Design the shoe that joins a slanted landing leg to a ground rail on an unmanned helicopter. One hand serves the front port and the rear starboard corner; 30 a year of this hand.

- Axes: x outboard, y aft, z up, from the middle of the joint on the rail's flat top, as at the front port corner.
- The rail is 45 mm wide and runs along y, with M5 threads at y ±58.
- The leg is a steel tube, 45 x 22 mm with 6 mm corners and a 2 mm wall. Its end is centred at (-11, 9, 38), and it rises along (-0.50, 0.32, 0.80). Its 45 mm side points along (0.32, 0.93, -0.17).
- Hard landings press down with 1,760 N.
- Mud, grass, rain, -10 to 35 °C.

The leg leans two ways and is twisted as well, so a milled shoe would need several settings and a moulded one an awkward tool. Printed in PA12 powder, the shape costs nothing extra, and 30 a year is a fair number for it.

The leg stands in a socket that reaches 50 mm up the tube, with 0.2 mm all round for glue. Its end rests on solid plastic, so the landing load doesn't hang on the glue: 1,760 N on the tube's 235 mm² of section is 7.5 MPa.

From the socket the shoe flares down to a sole about 100 mm long. Its wall grows from 2.6 mm at the top to 5.8 mm near the tube's end, where the leg levers against it. For this it is lofted straight from section to section, which keeps at least 2.6 mm all the way. A smooth loft through the three sections would draw in between the upper two, to about 1.5 mm at the socket's fore and aft ends, some 30 mm up the tube.

The base is a 5 mm plate, 45 mm wide like the rail and 140 mm long. Its two 5.5 mm holes lie beyond the flare, so a key reaches the M5 screws from above.

CAD program (FreeCAD, mm):

```python
"""Foot port."""

import math
import FreeCAD as App
import Part
from FreeCAD import Vector

UP = Vector(0, 0, 1)
BOTH = (1, -1)
CLEAR = {3: 3.4, 4: 4.5, 5: 5.5, 6: 6.6, 8: 9, 10: 11, 14: 15}  # ISO 273


def sin(degrees):
    return math.sin(math.radians(degrees))


def cos(degrees):
    return math.cos(math.radians(degrees))


BOW_Y, BOW_Z, BOW_SPLAY, BOW_TUBE = (-370, 240), 410, 22, (45, 22, 3, 6)  # width, depth, wall of the rails, corner
BOW_FLAT, BOW_R, BOW_BEND, BOW_LEG = 175, 270, 60, 280
RAIL_X = 560
FOOT_Y = 150
FOOT_SCREWS = 58
FEET_Y = (BOW_Y[0] - FOOT_Y, BOW_Y[1] + FOOT_Y)


def pad(width, length, r, z=0):
    """A centred rectangle with round corners."""
    x, y = width / 2 - r, length / 2 - r
    arcs = [
        Part.makeCircle(r, Vector(cx, cy, z), UP, angle, angle + 90)
        for cx, cy, angle in ((x, y, 0), (-x, y, 90), (-x, -y, 180), (x, -y, 270))
    ]
    lines = [
        Part.makeLine(Vector(x, y + r, z), Vector(-x, y + r, z)),
        Part.makeLine(Vector(-x - r, y, z), Vector(-x - r, -y, z)),
        Part.makeLine(Vector(-x, -y - r, z), Vector(x, -y - r, z)),
        Part.makeLine(Vector(x + r, -y, z), Vector(x + r, y, z)),
    ]
    return Part.Face(Part.Wire([edge for pair in zip(arcs, lines) for edge in pair]))


def leg_end(side):
    """At a leg's end, z up the leg, x along the depth of the tube."""
    x = BOW_FLAT + BOW_R * sin(BOW_BEND) + BOW_LEG * cos(BOW_BEND)
    y = -(BOW_R * (1 - cos(BOW_BEND)) + BOW_LEG * sin(BOW_BEND))
    x_dir = Vector(side * sin(BOW_BEND), cos(BOW_BEND), 0)
    z_dir = Vector(-side * cos(BOW_BEND), sin(BOW_BEND), 0)
    turn = App.Rotation(x_dir, z_dir.cross(x_dir), z_dir, "ZXY")
    return App.Placement(Vector(side * x, y, 0), turn * App.Rotation(UP, -side * BOW_SPLAY))


def tube_section(place, grow=0, z=0):
    width, depth, _, r = BOW_TUBE
    return pad(depth + 2 * grow, width + 2 * grow, r + grow, z).transformed(place.toMatrix())


def bow_place(end):
    """end: -1 the front bow, 1 the rear one."""
    turn = App.Rotation(UP, 0 if end < 0 else 180) * App.Rotation(Vector(1, 0, 0), 90 - BOW_SPLAY)
    return App.Placement(Vector(0, BOW_Y[end > 0], BOW_Z), turn)


side = 1

leg = App.Placement(Vector(-side * RAIL_X, -FEET_Y[0], -BOW_TUBE[1]), App.Rotation()) * bow_place(-1) * leg_end(side)

shoe = pad(BOW_TUBE[0], 2 * FOOT_SCREWS + 24, 14).extrude(Vector(0, 0, 5))
sole = pad(BOW_TUBE[0] - 1, 2 * FOOT_SCREWS - 16, 13, 5)
sections = [sole, tube_section(leg, 6, 5), tube_section(leg, 2.8, 50)]
socket = Part.makeLoft([section.OuterWire for section in sections], True, True)  # a smooth loft would thin the socket's wall
shoe = shoe.fuse(socket).removeSplitter()
shoe = shoe.cut(tube_section(leg, 0.2).extrude(leg.Rotation.multVec(Vector(0, 0, 70))))
for end in BOTH:
    shoe = shoe.cut(Part.makeCylinder(CLEAR[5] / 2, 5, Vector(0, end * FOOT_SCREWS, 0)))

result = shoe.removeSplitter()
Part.show(result)
```
